The frame of a small steering servo carries its motor, angle sensor and gear pin between a gear cover and a bottom cover. Zero is the output axis at the servo's underside, x toward the motor, z up, mm.

Its outline is 23.1×10.9, from x=−5.8. The gear cover, 21.5×9.3 inside with a 2.4 boss round each screw, sits at z=18.5. The bottom cover's rim is at z=11.2, beyond x=6.1 at z=6.8; its notch for the lead (3.7×1.2), 5.5 wide at the rim and 5.1 at z=3.95, has its floor at z=2.95.

Sensor: 8×3, x=0, top z=15, key 1.6 wide to x=4.7; its 2.0 shaft pushes sideways with 11 N. Motor: 8×12, x=11.35, front z=15, nose 3.0, glued in. Pin: 1.2×12, x=5.85, from z=14.6. Wheels, 9.5 across: x=5.85 above z=16.2, x=0 above z=17.25. Board: 0.8 thick, underside z=4.1, end slots 1.0 wide, rounded about x=−4.55 and 6.55. Screws: 1.0, at x=−4.65 and 16.15, y=±4.3.

30,000 a year, for dry, dusty use.

Gears load from above, motor and sensor from below, so the piece is built round a floor 1 mm thick at z=15 to 16. Above it is a well 2.5 mm deep for the two wheels, which leaves 0.6 mm of wall beside them. Below it are a sleeve for the motor and a pocket for the sensor.

It is moulded in PA6, which fills these thin walls and runs greased against steel. All features open along z, so two mould halves suffice.

The floor's 2.04 mm bore takes the shaft's 11 N: over 2 mm by 0.9 mm that is 6 MPa. Six ribs crush 0.04 mm on the sensor's body, so it sits tight. The pin is pressed into a 1.19 mm seat.

A tongue ends at z=3.95, 1.0 mm above the cover's notch, and so pinches the 1.2 mm lead. Two feet press the board down, and 0.8 mm pegs under them enter its slots. Low ribs on the top edge centre the gear cover.

The part in CadQuery (millimetres):

```python
"""Middle case."""

import math
import cadquery as cq

CASE_L, CASE_W, CASE_H = 23.1, 10.9, 25.9
LEAD_END = -5.8
MOTOR_END = LEAD_END + CASE_L
CASE_MID = (LEAD_END + MOTOR_END) / 2
CORNER_R = 0.7
WALL = 0.8  # in nylon, which fills a wall this thin
DRAFT = 0.5
LEAD_IN = 0.2
PLAY, SEAT_PLAY, PILOT_PLAY = 0.05, 0.03, 0.01  # a side: between sections, in seats, and where a gear's centre is set
DECK_Z = 18.5  # upper seam, where the gear cover sits
FLOOR_Z = 16.0  # of the well in the middle case, which takes the first two wheels
SEAM_HIGH, SEAM_LOW, SEAM_X = 11.2, 6.8, 6.1
SEAM_DRAFT = 1.5
TONGUE_W = 5.4
PIN_BOSS_D = 2.2
SCALLOP_D = 9.7  # room for the wheels in the side walls
SCREW_INSET = 1.15
SCREW_CLEAR_D = 1.1
SCREW_BOSS_D = 2.4
SCREW_POINTS = [(x, side * (CASE_W / 2 - SCREW_INSET)) for x in (LEAD_END + SCREW_INSET, MOTOR_END - SCREW_INSET) for side in (-1, 1)]
MESH_1 = (0.2, (9, 46), (0.5, -0.5), (0.85, 1.15))
PIN_X = 5.85
MOTOR_X = PIN_X + MESH_1[0] * sum(MESH_1[1]) / 2
PIN_D = 1.2
PIN_Z = 14.6
PIN_TIGHT = 0.01
GEAR_PLAY = 0.04
GEAR_1_Z = FLOOR_Z + 0.2  # underside of the first wheel
FLOOR_T, MIDDLE_WALL, SEAT_L = 1.0, 1.1, 2.5
SEAT_Z = FLOOR_Z - FLOOR_T
MOTOR_D = 8.0
MOTOR_NOSE_D = 3.0
POT_D = 8.0
POT_KEY_W = 1.6
POT_KEY_R = 4.7
POT_COLLAR_D = 2.0
POT_RIB_CRUSH = 0.04
SEAT_RIB_D, SEAT_RIBS = 0.8, 6  # crush ribs round its body
BOARD_Z, BOARD_T = 4.1, 0.8
PEG_XS = (-4.55, 6.55)
PEG_D = 0.8
PEG_FOOT_W = 2.0
WIRE_D = 1.2
LEAD_Z = BOARD_Z - WIRE_D / 2 - PLAY
LEAD_GAP = 1.0  # tongue and cover squeeze the insulation, which takes a pull off the solder
SLOPE = math.tan(math.radians(DRAFT))


def level(z, x=0.0):
    return cq.Workplane("XY", origin=(x, 0, z))


def case_outline(z):
    """The case's plan at a height."""
    plan = cq.Sketch().rect(CASE_L, CASE_W).vertices().fillet(CORNER_R)
    return level(z, CASE_MID).placeSketch(plan)


def cone(x, y, z, r_low, r_high, height):
    return cq.Solid.makeCone(r_low, r_high, height, cq.Vector(x, y, z))


def drafted_pins(points, diameter, z_tip, z_root):
    """Round bosses or core pins, of this diameter at the tip, that widen toward the root."""
    root = diameter + 2 * SLOPE * abs(z_root - z_tip)
    low, high = (diameter, root) if z_tip < z_root else (root, diameter)
    pins = [cone(x, y, min(z_tip, z_root), low / 2, high / 2, abs(z_root - z_tip)) for x, y in points]
    return cq.Workplane(obj=cq.Compound.makeCompound(pins))


def above_seam():
    """All that lies above the stepped seam, seen from the side."""
    lean = (SEAM_HIGH - SEAM_LOW) / 2 * math.tan(math.radians(SEAM_DRAFT))
    x0, x1, top = LEAD_END - CASE_L, MOTOR_END + CASE_L, 2 * CASE_H
    points = [(x0, SEAM_HIGH), (SEAM_X - lean, SEAM_HIGH), (SEAM_X + lean, SEAM_LOW), (x1, SEAM_LOW), (x1, top), (x0, top)]
    return cq.Workplane("XZ").polyline(points).close()


def tongue_outline():
    """The tongue that pinches the lead, seen from the end."""
    root = TONGUE_W / 2
    tip = root - (SEAM_HIGH - tip_z) * math.tan(math.radians(SEAM_DRAFT))
    points = [(-root, SEAM_HIGH), (-tip, tip_z), (tip, tip_z), (root, SEAM_HIGH)]
    return cq.Workplane("YZ", origin=(LEAD_END + 2 * WALL, 0, 0)).polyline(points).close()


tip_z = LEAD_Z + LEAD_GAP / 2
seat_low = SEAT_Z - SEAT_L
bay_x0, bay_x1, web_w = 3.5, 7.8, 3.4  # cored between the two seats
sleeve_d = MOTOR_D + 2 * WALL
rib_t, rib_h, rib_l = 0.9, 0.8, 5.0  # pilots for the gear cover
inside_x, inside_y = CASE_L / 2 - WALL - 2 * PILOT_PLAY, CASE_W / 2 - WALL - 2 * PILOT_PLAY

keep = above_seam().extrude(CASE_W, both=True).union(tongue_outline().extrude(-3 * WALL))

room_x0, room_w = LEAD_END + MIDDLE_WALL, CASE_W - 2 * MIDDLE_WALL
bays = (
    level(seat_low, (bay_x0 + bay_x1) / 2)
    .pushPoints([(0, side * (room_w + web_w) / 4) for side in (-1, 1)])
    .rect(bay_x1 - bay_x0, (room_w - web_w) / 2)
    .extrude(SEAT_L, taper=DRAFT)
)
room = (
    level(seat_low, (room_x0 + bay_x1) / 2)
    .rect(bay_x1 - room_x0, room_w)
    .extrude(tip_z - seat_low, taper=-DRAFT)
    .union(bays)
    .cut(drafted_pins([(0, 0)], sleeve_d, seat_low, SEAT_Z))
    .cut(drafted_pins([(MOTOR_X, 0)], sleeve_d, SEAM_LOW, SEAT_Z))
    .cut(drafted_pins(SCREW_POINTS, SCREW_BOSS_D, SEAM_LOW, SEAT_Z))
)

well_top, well_l = DECK_Z + rib_h, CASE_MID + inside_x - rib_t - PLAY
well = (
    level(well_top, well_l / 2)
    .rect(well_l, 2 * (inside_y - rib_t - PLAY))
    .extrude(FLOOR_Z - well_top)
    .edges("|Z")
    .fillet(1.5)
)
for x in (0, PIN_X):
    well = well.union(level(well_top, x).circle(SCALLOP_D / 2).extrude(FLOOR_Z - well_top))

rib_y = inside_y - rib_t / 2
stub_x = LEAD_END + SCREW_INSET + (SCREW_BOSS_D + rib_t) / 2 + SEAT_PLAY
ribs = (
    level(DECK_Z)
    .pushPoints([(CASE_MID + inside_x - rib_t / 2, 0)])
    .rect(rib_t, rib_l)
    .pushPoints([(MOTOR_X + 0.5, -rib_y), (MOTOR_X + 0.5, rib_y)])
    .rect(rib_l, rib_t)
    .pushPoints([(stub_x, -rib_y), (stub_x, rib_y)])
    .rect(rib_t, rib_t)
    .extrude(rib_h)
    .faces(">Z")
    .edges()
    .chamfer(LEAD_IN)
)

# Two feet hold the board down, and their pegs locate it
pegs = (
    level(BOARD_Z)
    .pushPoints([(x, 0) for x in PEG_XS])
    .circle(PEG_D / 2)
    .extrude(BOARD_T)
    .faces("<Z")
    .edges()
    .chamfer(LEAD_IN)
)
feet = pegs.union(
    level(BOARD_Z + BOARD_T)
    .pushPoints([(x - PLAY, 0) for x in PEG_XS])
    .rect(PEG_D + 3 * PLAY, PEG_FOOT_W)
    .extrude(seat_low + LEAD_IN - BOARD_Z - BOARD_T, taper=-DRAFT)
)

case = (
    case_outline(DECK_Z)
    .extrude(tip_z - DECK_Z, taper=DRAFT)
    .intersect(keep)
    .cut(room)
    .union(ribs)
    .cut(well)
)

# The potentiometer is pressed in: ribs crush on its body, and the keyway pinches its key
seat_ribs = (
    level(seat_low)
    .polarArray((POT_D + SEAT_RIB_D) / 2 - POT_RIB_CRUSH, 180 / SEAT_RIBS, 360, SEAT_RIBS)
    .circle(SEAT_RIB_D / 2)
    .extrude(SEAT_L)
)
half_key = (POT_KEY_W - POT_RIB_CRUSH) / 2
keyway = [(half_key + LEAD_IN, seat_low), (half_key, seat_low + 2 * LEAD_IN), (half_key, SEAT_Z)]
case = (
    case.cut(level(seat_low).circle(POT_D / 2 + SEAT_PLAY).extrude(SEAT_L))
    .union(seat_ribs)
    .cut(cone(0, 0, seat_low, POT_D / 2 + LEAD_IN, POT_D / 2 - LEAD_IN, 2 * LEAD_IN))
    .cut(
        cq.Workplane("YZ")
        .polyline(keyway + [(-y, z) for y, z in keyway[::-1]])
        .close()
        .extrude(POT_KEY_R + 0.1)
    )
)

# The floor is the output's lower bearing: it takes the tooth forces off the sensor
case = case.cut(level(SEAT_Z).circle((POT_COLLAR_D + GEAR_PLAY) / 2).extrude(FLOOR_T)).cut(
    cone(0, 0, SEAT_Z, (POT_COLLAR_D + LEAD_IN) / 2, POT_COLLAR_D / 2, LEAD_IN / 2)
)

# Motor sleeve; the motor's nose centres in the floor
case = (
    case.cut(level(seat_low, MOTOR_X).circle(MOTOR_D / 2 + PLAY).extrude(SEAT_L))
    .cut(drafted_pins([(MOTOR_X, 0)], MOTOR_D + 2 * PLAY, seat_low, SEAM_LOW))
    .cut(cone(MOTOR_X, 0, SEAM_LOW, MOTOR_D / 2 + 0.1 + LEAD_IN, MOTOR_D / 2, 0.1 + LEAD_IN))
    .cut(level(SEAT_Z, MOTOR_X).circle(MOTOR_NOSE_D / 2 + PILOT_PLAY).extrude(FLOOR_T))
    .cut(cone(MOTOR_X, 0, SEAT_Z, (MOTOR_NOSE_D + LEAD_IN) / 2, MOTOR_NOSE_D / 2, LEAD_IN / 2))
)

# Thrust pad and seat of the gear pin
case = (
    case.union(level(FLOOR_Z, PIN_X).circle(PIN_BOSS_D / 2).extrude(GEAR_1_Z - FLOOR_Z))
    .copyWorkplane(level(GEAR_1_Z, PIN_X))
    .cskHole(PIN_D - PIN_TIGHT, PIN_D + 0.3, 90, GEAR_1_Z - PIN_Z)
    .cut(drafted_pins(SCREW_POINTS, SCREW_CLEAR_D, DECK_Z, SEAM_LOW))
    .union(feet)
)

result = case
```
